The innermost stage of a three-stage forklift mast needs two uprights in which the fork carriage runs on rollers of 88.4 mm diameter and 27 mm width. Measured from an upright's foot, the carriage's lower roller travels from 40 to 1,390 mm and its upper one from 460 to 1,810 mm, each pressing fore and aft with about 11 kN, or 14 kN with the load shifted sideways; the carriage's side plate lies 45 mm inboard of the upright's outer face. That outer face also carries two rollers of its own on 24.9 mm stubs, which run in the next stage, and at full lift the next stage ends 540 mm above this foot; 400 uprights are needed a year, for −25 °C.

Rollers that press forward and backward need a track on both sides, which is what a channel gives. I saw it from S355 mast channel, 114.3 × 41.3 mm and 12.7 mm thick. Between the flanges there are 88.9 mm, so the roller has 0.5 mm of play. The flange tips stay 3.7 mm from the carriage's side plate.

The length is 1,875 mm. The upper roller's rim reaches 1,810 + 44 = 1,854 mm, which leaves about 20 mm of overrun.

Holes of 25 mm for the stubs are reamed in the middle of the web, at 70 and 500 mm. The upper one stays 40 mm inside the next stage at full lift. Setting them as far apart as this allows keeps the roller forces low.

The carriage's couple, 14 kN × 0.42 m = 5.9 kN·m, bends the channel's 60,600 mm³ to 97 MPa. The stub holes lie on the neutral axis and hardly weaken it.

CAD program (build123d, mm):

```python
"""Inner rail."""

from build123d import *

RAIL_D = 114.3
RAIL_B = 41.275
RAIL_T = 12.7
INNER_L = 1875
INNER_ROLLERS = (70, 500)
STUB_D = 25
CUT = Mode.SUBTRACT
REAR = (1, 0, 0)
LEFT = (0, -1, 0)


def plan(z=0, x=0, y=0):
    """A sketch plane for (x, y) at height z; the point (x, y) is the piece's origin."""
    return Plane(origin=(-x, -y, z))


def side(y=0, x=0, z=0):
    """A sketch plane for (x, z) at y, facing -y; the point (x, z) is the piece's origin."""
    return Plane(origin=(-x, y, -z), x_dir=REAR, z_dir=LEFT)


def outline(plane, corners):
    """A sketch through corners (u, v) or (u, v, radius)."""
    with BuildSketch(plane) as sketch:
        Polygon(*[c[:2] for c in corners], align=None)
        for u, v, *radius in corners:
            if radius and radius[0]:
                fillet(sketch.vertices().sort_by_distance((u, v, 0))[0], radius[0])
    return sketch.sketch


def mirrored(half, axis=1):
    """An outline from its half and that half's mirror image."""
    return half + [tuple(-c if k == axis else c for k, c in enumerate(corner)) for corner in half[::-1]]


def pad(plane, corners, thick, mode=Mode.ADD):
    extrude(outline(plane, corners), amount=thick, dir=plane.z_dir, mode=mode)


def bosses(plane, spots, d, length, mode=Mode.ADD):
    with BuildSketch(plane) as sketch:
        with Locations(*spots):
            Circle(d / 2)
    extrude(sketch.sketch, amount=length, dir=plane.z_dir, mode=mode)


def holes(plane, spots, d, length):
    bosses(plane, spots, d, length, CUT)


def channel(length):
    """A rolled channel standing on z = 0, its back on y = 0 and its flanges toward +y."""
    d = RAIL_D / 2
    pad(plan(), mirrored([(d, 0), (d, RAIL_B), (d - RAIL_T, RAIL_B), (d - RAIL_T, RAIL_T)], 0), length)


length = INNER_L
rollers = INNER_ROLLERS

with BuildPart() as part:
    channel(length)
    holes(side(RAIL_T), [(0, z) for z in rollers], STUB_D, RAIL_T)

result = part.part
```
